Output shaft of a wing servo, 10,000 a year: last gear, horn drive and sensor drive. Heights in mm from the lower bearing's top face.

- Lower bearing: bore 2, 2.5 wide, below 0. Upper bearing: bore 5, 2 wide, from 6.05, inner ring 5.8 across. The cover and this bearing must lift off over the horn end.
- A loose gear, bore 3.00, runs on the shaft from 0 to 3.25 with 0.015 play.
- Pinion: 10 teeth, module 0.35, 25°, shift +0.25, 6.65 away, up to 5.88. Reduction 28:10.
- Room radius 5.3. A fixed stop, 14° either side of the side away from the pinion, reaches in to radius 4.15; meet it at ±70°.
- Horn: 25-tooth 5 mm spline, M2.5 x 4 screw, top at 12.4.
- Sensor: D-bore 2, flat 0.5 off axis, −3.1 to −6.0.
- 0.88 N m at stall. No gear hobs.

Horn, teeth and sensor must not slip against each other, so they are one piece: 16MnCr5, metal injection moulded, with teeth and stem case-hardened, journals ground and the whole nickel plated.

The tooth load is 0.88 N m / 4.9 mm = 180 N, so the wheel gets a 2.6 mm face. It needs teeth only where the pinion reaches. The back is cut away 84° either side, to radius 3.6 mm, and solid lands at the ends meet the stop after 70°.

The shaft steps down both ways from the wheel, so each bearing pushes on from its own end. Upwards, a 5.7 mm shoulder touches only the inner ring; then come a 4.995 mm journal and a spline ground to 4.98 mm, which passes the bearing. Downwards, the stem is 2.985 mm for the loose gear, then 1.995 mm for bearing and sensor, with a 3 mm long flat. The M2.5 thread is 4.8 mm deep for the 4 mm screw.

CAD program (CadQuery, mm):

```python
"""Output gear, as finished. Wheel, journal, spline and stepped stem in one; stock, here 0, is what the stem's radius keeps for grinding, and the soft journal and spline keep twice as much. Origin: the wheel's underside, 3.28 above the lower bearing's top face."""

from math import acos, cos, pi, radians, sin, tan
import cadquery as cq

LEAD_IN = 0.15  # chamfer on seats and spigots
EDGE_BREAK = 0.1
FLOAT = 0.03  # end float at a thrust face
MAIN_CENTRES = 6.65
PINION_ADDENDUM, WHEEL_ADDENDUM, FLANK_DEPTH = 0.9, 0.95, 0.85  # in modules


def involute(angle):
    return tan(angle) - angle


def stage(module, pinion_teeth, wheel_teeth, centres, shift, angle, backlash, pinion_depth=FLANK_DEPTH):
    """Pinion and wheel of one mesh; the wheel takes the shift that the centres leave."""
    teeth, rack = pinion_teeth + wheel_teeth, radians(angle)
    working = acos(module * teeth / 2 * cos(rack) / centres)
    both = (involute(working) - involute(rack)) * teeth / (2 * tan(rack))
    return (module, pinion_teeth, shift, PINION_ADDENDUM, pinion_depth, rack, backlash), (module, wheel_teeth, both - shift, WHEEL_ADDENDUM, FLANK_DEPTH, rack, backlash)


OUTPUT_WHEEL = stage(0.35, 10, 28, MAIN_CENTRES, 0.25, 25, 0.03)[1]
FIRST_FACE = 0.5
SECOND_FACE = 0.7
THIRD_FACE = 1.25
OUTPUT_FACE = 2.6
WHEEL_GAP = 0.2  # between one wheel and the next above it; the end floats take 0.13 of it at most
CLOSE_PLAY = 0.015  # in the ground bore of the second gear, the loose one on the stem
SECOND_BORE = 3
ROOT_R = 0.15  # where a journal meets its wheel
FINE_EDGE = 0.05  # chamfers and radii beside narrow thrust faces
DECK_Z = 18.6
FLANGE_H = 0.2
FIRST_Z = DECK_Z + FLANGE_H + FLOAT
SECOND_Z = FIRST_Z + FIRST_FACE + WHEEL_GAP
THIRD_Z = SECOND_Z + SECOND_FACE + WHEEL_GAP
OUTPUT_Z = THIRD_Z + THIRD_FACE + WHEEL_GAP
CEILING_Z = 24.65
# bearings: bore, outside, width, land
UPPER_BEARING = (5, 8, 2, 5.8)  # MR85, the largest that the cover's boss takes
LOWER_BEARING = (2, 7, 2.5, 3.85)  # MR72
UPPER_BEARING_Z = CEILING_Z
UPPER_JOURNAL_D, LOWER_JOURNAL_D = UPPER_BEARING[0] - 0.005, LOWER_BEARING[0] - 0.005  # g5, pushed in by hand
SPLINE_TEETH, SPLINE_D, SPLINE_ROOT_D, SPLINE_ANGLE, SPLINE_ROOT_W = 25, 4.98, 4.5, 60, 0.08
SPLINE_TOP_Z, SPLINE_L, SPLINE_CHAMFER = 31, 4.1, 0.3
OUTPUT_H = SPLINE_TOP_Z - OUTPUT_Z
SHOULDER_D = 5.7
SHOULDER_H = UPPER_BEARING_Z - 2 * FLOAT - OUTPUT_Z
STEM_L, STEM_FLAT_L = 9.1, 3
AXLE_D, AXLE_L = SECOND_BORE - CLOSE_PLAY, OUTPUT_Z - DECK_Z  # the stem where the second gear runs on it
FLAT_OFFSET = 0.5  # the flat that keys the potentiometer, from the axis
NOTCH_HALF_ANGLE, NOTCH_R, LAND_R = 84, 3.6, 4.7  # the wheel's back is cut away round the stop
HORN_THREAD, HORN_PITCH, HORN_TAPPED, HORN_DRILLED = 2.5, 0.45, 4.8, 5.7
GEAR_ROOM_R = 5.3


def gear_outline(module, teeth, shift, addendum, depth, angle, backlash):
    """Involute teeth with round roots; the first tooth points along x."""
    pitch_r = module * teeth / 2
    base_r = pitch_r * cos(angle)
    tip_r = pitch_r + module * (addendum + shift)
    foot_r = pitch_r - module * (depth - shift)
    thickness = module * (pi / 2 + 2 * shift * tan(angle)) - backlash / 2

    def pressure(r):
        return acos(min(base_r / r, 1))

    def half_angle(r):
        return thickness / (2 * pitch_r) + involute(angle) - involute(pressure(r))

    def polar(r, turn):
        return r * cos(turn), r * sin(turn)

    def flank(r, middle, side):
        return polar(r, middle + side * half_angle(r))

    radii = [foot_r + (tip_r - foot_r) * (k / 4) ** 1.5 for k in range(5)]
    step, lean = 2 * pi / teeth, half_angle(foot_r) - pressure(foot_r)
    # the root arc leaves the flank tangentially; root_r is its deepest point
    half_gap = step / 2 - half_angle(foot_r)
    root_r = foot_r * (cos(half_gap) - sin(half_gap) * tan((pi / 2 + lean - step / 2) / 2))

    outline = cq.Workplane("XY").moveTo(*flank(foot_r, 0, -1))
    for k in range(teeth):
        middle = k * step
        outline = (
            outline.spline([flank(r, middle, -1) for r in radii[1:]], includeCurrent=True)
            .threePointArc(polar(tip_r, middle), flank(tip_r, middle, 1))
            .spline([flank(r, middle, 1) for r in radii[-2::-1]], includeCurrent=True)
            .threePointArc(polar(root_r, middle + step / 2), flank(foot_r, middle + step, -1))
        )
    return outline.close()


def sector(radius, half_angle):
    """A sector about the origin that opens toward -x."""
    x, y = -radius * cos(radians(half_angle)), radius * sin(radians(half_angle))
    return cq.Workplane("XY").moveTo(x, y).lineTo(0, 0).lineTo(x, -y).threePointArc((-radius, 0), (x, y)).close()


def output_wheel():
    """A toothed sector; a land behind the last tooth at each end meets the stop."""
    teeth = OUTPUT_WHEEL[1]
    return (
        gear_outline(*OUTPUT_WHEEL).extrude(OUTPUT_FACE)
        .union(sector(LAND_R, NOTCH_HALF_ANGLE + 180 / teeth).extrude(OUTPUT_FACE))
        .cut(sector(GEAR_ROOM_R, NOTCH_HALF_ANGLE).extrude(OUTPUT_FACE))
        .union(cq.Workplane("XY").circle(NOTCH_R).extrude(OUTPUT_FACE))
    )


stock = 0
tapped = True

spline_foot = OUTPUT_H - SPLINE_L
stem_r, axle_r = LOWER_JOURNAL_D / 2 + stock, AXLE_D / 2 + stock
journal_r, spline_r = UPPER_JOURNAL_D / 2 + 2 * stock, SPLINE_D / 2 + 2 * stock
groove = spline_r - SPLINE_ROOT_D / 2 + FINE_EDGE
flare = SPLINE_ROOT_W / 2 + groove * tan(radians(SPLINE_ANGLE / 2))

gear = (
    cq.Workplane("XZ")
    .moveTo(0, -STEM_L)
    .lineTo(stem_r - SPLINE_CHAMFER, -STEM_L)
    .lineTo(stem_r, SPLINE_CHAMFER - STEM_L)
    .lineTo(stem_r, -AXLE_L - EDGE_BREAK)
    .tangentArcPoint((stem_r + EDGE_BREAK, -AXLE_L), relative=False)
    .lineTo(axle_r - FINE_EDGE, -AXLE_L)
    .lineTo(axle_r, FINE_EDGE - AXLE_L)
    .lineTo(axle_r, -ROOT_R)
    .tangentArcPoint((axle_r + ROOT_R, 0), relative=False)
    .lineTo(SHOULDER_D / 2, 0)
    .lineTo(SHOULDER_D / 2, SHOULDER_H)
    .lineTo(journal_r, SHOULDER_H)
    .lineTo(journal_r, spline_foot - LEAD_IN)
    .lineTo(spline_r, spline_foot - EDGE_BREAK)
    .lineTo(spline_r, OUTPUT_H - SPLINE_CHAMFER)
    .lineTo(spline_r - SPLINE_CHAMFER, OUTPUT_H)
    .lineTo(0, OUTPUT_H)
    .close()
    .revolve(360, (0, 0, 0), (0, 1, 0))
)

spline_gap = (
    cq.Workplane("XY", origin=(SPLINE_ROOT_D / 2, 0, spline_foot))
    .polyline([(0, -SPLINE_ROOT_W / 2), (groove, -flare), (groove, flare), (0, SPLINE_ROOT_W / 2)])
    .close()
    .extrude(SPLINE_L)
)
for k in range(SPLINE_TEETH):
    gear = gear.cut(spline_gap.rotate((0, 0, 0), (0, 0, 1), 360 * k / SPLINE_TEETH))

flat, flat_top = FLAT_OFFSET + stock, STEM_FLAT_L - STEM_L
gear = gear.cut(
    cq.Workplane("YZ")
    .polyline([(flat - LEAD_IN, -STEM_L), (2 * stem_r, -STEM_L), (2 * stem_r, flat_top), (flat, flat_top), (flat, 2 * LEAD_IN - STEM_L)])
    .close()
    .extrude(stem_r, both=True)
)
gear = gear.union(output_wheel())
if tapped:
    gear = gear.faces(">Z").workplane(origin=(0, 0, OUTPUT_H)).hole(HORN_THREAD, HORN_TAPPED)
    gear = gear.faces(">Z").workplane(origin=(0, 0, OUTPUT_H)).hole(HORN_THREAD - HORN_PITCH, HORN_DRILLED)

result = gear
```
